In a servo motor, small lead plugs pass a wall between a dusty brake and a clean encoder space. Each needs a soft holder that also closes the hole.

- Window: 8 x 13.6 mm with 2.5 mm corners at the wall's rear face, narrowing by 6 degrees a side toward the front; 6.4 mm deep over about its outer half, and 3 mm over the half nearer the motor's axis, where the wall's front is recessed.
- Plug: 4.4 x 9.8 mm, corners 0.8 mm, centred in the window. Its collar, 0.5 mm proud all round, lies 1 mm behind the wall's rear face and pushes forward when the mating socket goes on.
- Pressed in from the rear by hand, with no fastener; must not fall out when the socket is pulled.
- Heat from the motor, to about 120 °C.
- 15,000 a year.

Silicone stays soft at 120 °C and is moulded in one piece. The body follows the window's 6 degree taper and is 0.2 mm larger on every side, so pressing it in wedges it tight and squeezes it on to the plug. The opening has the plug's own size and relies on that squeeze.

A rim 1 mm thick stands 1 mm beyond the window behind the wall. It stops the grommet and takes the push of the plug's collar. At the front a bead stands 0.5 mm proud of the body and snaps out beyond the wall, which resists the pull when a socket is removed. Only its outer half catches the wall; over the recessed half it stands 3.4 mm clear, and there the squeeze alone holds. Its 30 degree slope leads it through the window, and soft rubber lets it slip out of the mould.

The part in CadQuery (millimetres):

```python
"""Lead grommet. Holds a plug in a window of the encoder wall, and closes the window against the brake's dust.

The origin is on the motor's axis, 26.4 mm from the grommet's middle; z = 0 is the wall's rear face, and z points to the front.
"""

from math import radians, tan
import cadquery as cq

GASKET_GAP = 0.8
BOSS_DRAFT = 3
REGISTER_DEEP = 2.6
WALL_WINDOW = (8, 13.6, 2.5)  # width, length and corner radius of the windows in the encoder wall, which pass the plugs
LEAD_WAY_R = 26.4
GROMMET_GRIP, GROMMET_RIM, GROMMET_BEAD = 0.4, 1, 0.5
LEAD_PLUG = (4.4, 9.8, 17)
REGISTER_L = REGISTER_DEEP + GASKET_GAP
ENCODER_WALL = 3


def level(z):
    return cq.Workplane("XY", origin=(LEAD_WAY_R, 0, z))


def wall_window(grow=0):
    width, length, radius = WALL_WINDOW
    return cq.Sketch().rect(width + 2 * grow, length + 2 * grow).vertices().fillet(radius + grow)


length, grip = ENCODER_WALL + REGISTER_L, GROMMET_GRIP / 2
bead = grip - length * tan(radians(2 * BOSS_DRAFT)) + GROMMET_BEAD
grommet = level(0).placeSketch(wall_window(grip)).extrude(length, taper=2 * BOSS_DRAFT)
# Rim behind the wall, bead in front of it
grommet = grommet.union(level(-GROMMET_RIM).placeSketch(wall_window(GROMMET_RIM)).extrude(GROMMET_RIM))
grommet = grommet.union(level(length).placeSketch(wall_window(bead)).extrude(GROMMET_RIM, taper=30))
plug = level(0).rect(*LEAD_PLUG[:2]).extrude(2 * length, both=True).edges("|Z").fillet(0.8)

result = grommet.cut(plug)
```
